Design the axle for a small roller in the kick-up lock of a boat drive. The roller is 20 mm across and 12 mm wide with an 8 mm bore, and must turn freely. It overhangs one side of a swinging plate that is 6 mm thick and has an 8 mm hole for the axle. A hook, also 12 mm wide, catches the roller; the hook's near side runs 3 mm off the plate's face, so the roller has to sit there too.

When the drive hits a rock, the hook pulls on the middle of the roller with about 1.1 kN, or 1.6 kN if it has run dry, square to the axle, and then slips off. This happens under salt spray, and the roller must come off with hand tools for greasing. 40 a year are needed.

An overhung axle mustn't rock in a 6 mm plate. I turn it in one piece from 316 stainless, with an 18 mm flange that a nut pulls against the plate. The flange is 3 mm thick, which also sets the roller in line with the hook.

The journal is 7.95 mm for the 8 mm bore. At the flange it bends under 1.1 kN × 6 mm = 6.6 N m, about 134 MPa. Run dry, at 1.6 kN, it sees 195 MPa, close to the yield of soft 316, so the roller must be kept greased. At the plate the moment from 1.1 kN is 9.9 N m. The flange turns this into pull: over 7.5 mm it adds 1.3 kN, or 44 MPa in the 6.2 mm thread relief, on top of the nut's preload.

A spigot 4 mm long centres the stud in the plate, and the M8 thread beyond has room for a washer and a locknut. Flats 15 mm across let a spanner hold it. A groove for a 6 mm E-clip keeps the roller on with 0.3 mm of end play, so it comes off without disturbing the nut.

The model, in build123d:

```python
"""Roller stud."""

from build123d import *

PAWL_T = 12
TRIP_STUD_D = 8
TRIP_STUD_L = 18
TRIP_SPIGOT_L = 4
TRIP_FLANGE_D = 18
TRIP_FLANGE_T = 3
TRIP_FLATS = 15
E_CLIP, E_CLIP_GROOVE_W, TRIP_FLOAT = (6, 12, 0.7), 0.75, 0.3  # DIN 6799 6: groove, outside and thickness; end play of the roller
RUN = 0.1
HANGING = (Align.CENTER, Align.CENTER, Align.MAX)


def turned(*outline):
    """A body of revolution about Z, from corners (diameter, z)."""
    with BuildPart() as body:
        with BuildSketch(Plane.XZ):
            Polygon(*[(d / 2, z) for d, z in outline], align=None)
        revolve(axis=Axis.Z)
    return body.part


def spanner_flats(across, top, length):
    """What is milled off two sides of a round piece, down from this height."""
    with BuildPart() as flats:
        with Locations((across, 0, top), (-across, 0, top)):
            Box(across, 2 * across, length, align=HANGING)
    return flats.part


flange = TRIP_FLANGE_T

d, groove, spigot = TRIP_STUD_D - RUN / 2, flange + PAWL_T + TRIP_FLOAT, TRIP_SPIGOT_L
end = groove + 3
with BuildPart() as stud:
    add(turned((0, -TRIP_STUD_L), (6, -TRIP_STUD_L), (8, 1 - TRIP_STUD_L), (8, -spigot - 2), (6.2, -spigot - 2), (6.2, -spigot), (d, -spigot), (d, 0),
               (TRIP_FLANGE_D, 0), (TRIP_FLANGE_D, flange), (d, flange), (d, groove), (E_CLIP[0], groove), (E_CLIP[0], groove + E_CLIP_GROOVE_W),
               (d, groove + E_CLIP_GROOVE_W), (d, end - 0.5), (d - 1, end), (0, end)))
    add(spanner_flats(TRIP_FLATS, flange, TRIP_FLANGE_T), mode=Mode.SUBTRACT)

result = stud.part
```
